- Closes the side wall of a 700 C glass furnace round the upper half of its roller necks.
- Datum: the middle roller's axis; x along the furnace, z up.
- 29 necks, each 50 in diameter, lie at a pitch of 150 from x -2,100 to 2,100. They turn all the time and must not be braked.
- The lower wall, 75 thick, ends at z 0. The upper shell's wall, also 75 thick, comes down to z 87 and is lifted away for cleaning.
- Steel end plates stand 4,290 apart.
- Rollers are changed by lifting them straight up, so this piece must come off by hand, without tools.
- As little hot air as possible should escape along the necks.
- Two per furnace, 40 a year.

If the wall closed round the necks in one piece, no roller could come out, as its body and end caps are thicker than its necks. So the joint lies on the roller axes, and this piece is the loose upper half: lift it off, and every neck is free.

Ceramic fibre board stands the heat, insulates and is light enough to lift by hand. Backed with 25 of microporous board, it measures 4,290 x 75 x 87, which fills the space between end plates, lower wall and upper wall, and it simply rests in place.

One strip can't be sawn: both boards are only about 1,000 to 1,200 long. So the piece is sawn as five lengths of 870, 900, 750, 900 and 870, which butt together midway between necks. The program draws them as one strip, without their joints.

The 29 half bores are 50.6 in diameter. That leaves 0.3 round each neck: enough to turn freely, and a gap of only 47 mm2 per neck for air. The soft board beds in if a neck touches it. Between the bores 99 of board remain, 50 beside a joint, and 62 above them, so each of the five lengths, under 2 kg, holds together when it is handled. One strip wouldn't: lifted by its ends, its 8 kg would bend the 50 of fibre over a middle bore with 1.3 N/mm2, and such board breaks at about 1.

CAD program (build123d, mm):

```python
"""Insulating shoe."""

from build123d import *

PASS_LINE = 1010  # top of all rollers
SHELL_HALF = 2150
SHELL_Y = 893
CASING_T = 5
SHELL_END_T = 5
LINING_HALF, LINING_Y = SHELL_HALF - SHELL_END_T, SHELL_Y - CASING_T
CHAMBER_Y = 813
SIDE_WALL = LINING_Y - CHAMBER_Y  # 50 of fibre on 25 of microporous board, which hold the heat as 160 of fibre would; drawn as one board
UPPER_RIM = 1062
ROLLER_PITCH = 150
CERAMIC_D = 70
NECK_D = 50
FURNACE_ROLLERS = [k * ROLLER_PITCH for k in range(-14, 15)]
FURNACE_AXIS = PASS_LINE - CERAMIC_D / 2
NECK_ROOM = NECK_D + 0.6
Y = Vector(0, 1, 0)
ON_BASE = (Align.CENTER, Align.CENTER, Align.MIN)


def about(size, middle=0):
    return middle - size / 2, middle + size / 2


def block(x, y, z, mode=Mode.ADD):
    with Locations((min(x), min(y), min(z))):
        Box(abs(x[1] - x[0]), abs(y[1] - y[0]), abs(z[1] - z[0]), align=Align.MIN, mode=mode)


def boss(d, points, way, length, mode=Mode.ADD):
    if points:
        with Locations(*[Plane(point, z_dir=way).location for point in points]):
            Cylinder(d / 2, length, align=ON_BASE, mode=mode)


def drill(d, points, way, depth):
    boss(d, points, way, depth, Mode.SUBTRACT)


def necked_wall(z):
    """A side wall that closes round the rollers' necks, whose axes lie on z = 0."""
    block(about(2 * LINING_HALF), about(SIDE_WALL), z)
    drill(NECK_ROOM, [(x, -SIDE_WALL / 2, 0) for x in FURNACE_ROLLERS], Y, SIDE_WALL)


with BuildPart() as piece:
    necked_wall((0, UPPER_RIM - FURNACE_AXIS))  # five lengths, 870, 900, 750, 900 and 870, that butt together midway between necks; their joints aren't drawn

result = piece.part
```
